Visitors look down on the glossy black top of a guide robot's base, and this is its left half. Datum: centre of the drive axle, x forward, y left. The base spans x -385 to 385 and y -280 to 280, with a front bowed to 1,100 mm radius and corners of 70 mm in front and 60 behind. A glass pane stands up through the middle from x -346 to 377, between y -4 and 0, and a post from x -374 to -312, between y -10 and 68. The other half meets this one at y -2. A steel tray 3 mm below bears a person of 80 kg. The half must lift and slide off sideways with the glass in place. Yearly need: 300.

Black cast through the sheet gives the gloss without paint, so this is a flat profile, laser-cut from 5 mm acrylic. It spreads a shoe's load to the tray, through foam tape that fills the 3 mm between them.

The outer edge follows the base exactly and hides what lies below. The inner edge stops 0.3 mm short of the joint, and keeps 1 mm from glass and post, and 0.6 mm from their corners, so that neither is touched when the half is lifted. Both notches open toward the joint, which lets the half slide away sideways.

The weak place is behind the post: a tongue only 10 mm wide and about 70 long closes the outline there. It looks right when fitted, but can snap if the half is carried by it. Its root is an inner corner, and left sharp, that is where acrylic starts to crack. The notches have two more, at the post's front and at the glass's front end: all three have a radius of 2 mm, which still clears the corners of post and glass by 0.6 mm. Even so the half is to be carried by its long outer edge, never by the tongue.

CAD program (OpenSCAD, mm):

```openscad
// Left deck.

$fn = 180;

HALF_L = 385;
HALF_W = 280;
REAR_R = 60;
FRONT_R = 70;
BOW_R = 1100;
BOW_X = HALF_L - BOW_R;  // centre of the bowed front
POST_X0 = -374;
POST_X1 = -312;
POST_Y0 = -10;
POST_Y1 = 68;
GLASS_X0 = -346;
GLASS_X1 = 377;
GLASS_T = 4;
GLASS_Y = -GLASS_T / 2;
GLASS_GAP = 0.3;  // from the glass's middle to the deck's edge
DECK_T = 5;
DECK_PLAY = 1;
NOTCH_R = 2;  // in the notches' inner corners, where acrylic would start to crack
BOW_STEPS = 96;

// The base's outline.
module plan() {
    corner_y = HALF_W - FRONT_R;
    corner_x = BOW_X + sqrt(pow(BOW_R - FRONT_R, 2) - pow(corner_y, 2));
    bow_angle = asin(corner_y / (BOW_R - FRONT_R));  // where the bow meets the corner's arc

    hull() {
        for (side = [-1, 1]) {
            translate([REAR_R - HALF_L, side * (HALF_W - REAR_R)]) circle(REAR_R);
            translate([corner_x, side * corner_y]) circle(FRONT_R);
        }
        polygon([for (i = [0 : BOW_STEPS])
            let (a = bow_angle * (2 * i / BOW_STEPS - 1))
            [BOW_X + BOW_R * cos(a), BOW_R * sin(a)]]);
    }
}

// A rectangular opening with play all round and rounded corners.
module notch(x0, x1, y0, y1, play) {
    translate([x0 - play, y0 - play])
        offset(r = NOTCH_R) offset(delta = -NOTCH_R)
            square([x1 - x0 + 2 * play, y1 - y0 + 2 * play]);
}

// The outline on the left of the glass, gap from its middle, notched for glass and post.
module deck_half(gap, play) {
    difference() {
        intersection() {
            plan();
            translate([-1.5 * HALF_L, GLASS_Y + gap]) square([3 * HALF_L, 2 * HALF_L]);
        }
        notch(POST_X0, POST_X1, POST_Y0, POST_Y1, play);
        notch(GLASS_X0, GLASS_X1, GLASS_Y - GLASS_T / 2, GLASS_Y + GLASS_T / 2, play);
    }
}

linear_extrude(height = DECK_T) deck_half(GLASS_GAP, DECK_PLAY);
```
